Needed: the nut for a hand-turned levelling screw, 8,000 a year. A plastic spring seat will be moulded round it, and the pair climbs the screw as the user turns it.

Take the dial's face as datum; the nut's lower end rests there at the lowest setting. The screw is M10 x 1.5, threaded from 3 to 18.5 mm above the datum, and enters from below. A retaining clip, 12 mm across, has its lower face at 19 mm. The nut must stop against it after 5 mm of climb.

It carries 91 N and is turned under that load, with grease. A user forcing the dial can apply 660 N mm. The plastic round it is 22 mm across and must stay at least 2.5 mm thick, and the nut must neither spin nor pull out of it. Both ends stay bare, for the mould to shut on.

The thread is turned again and again under load, so I want metal in the plastic. Free-cutting brass runs well on a greased screw and can be turned, knurled and tapped in one chucking.

The length follows from the stop: 19 - 5 = 14 mm. At the lowest setting 11 mm of thread is engaged, ample for 91 N.

The outside is 16 mm across, which leaves 3 mm of plastic. It is knurled against the 660 N mm. A groove at mid-length, 1.5 mm wide and 0.75 mm deep, fills with plastic and carries the 91 N.

Both ends are flat, so the mould can close on them. The entry end has a 90-degree countersink, 10.6 mm across, to start the screw. The other end has none: the clip reaches only 1 mm beyond the thread on each side, and it needs that whole face to stop against.

The model, in CadQuery:

```python
"""Insert. Knurled, grooved nut, moulded into the seat; its top stops against the screw's retaining clip."""

import cadquery as cq

THREAD = 10
BREAK = 0.3
INSERT_D, INSERT_L = 16, 14
KEY_W, KEY_DEPTH = 1.5, 0.75  # groove that the plastic fills


def ring(outer, inner, height):
    return cq.Workplane("XY").circle(outer / 2).circle(inner / 2).extrude(height)


result = (
    cq.Workplane("XY")
    .circle(INSERT_D / 2)
    .extrude(INSERT_L)
    .cut(
        ring(INSERT_D, INSERT_D - 2 * KEY_DEPTH, KEY_W)
        .translate((0, 0, (INSERT_L - KEY_W) / 2))
    )
    .faces("<Z")
    .workplane()
    .cskHole(THREAD, THREAD + 2 * BREAK, 90)
)
```
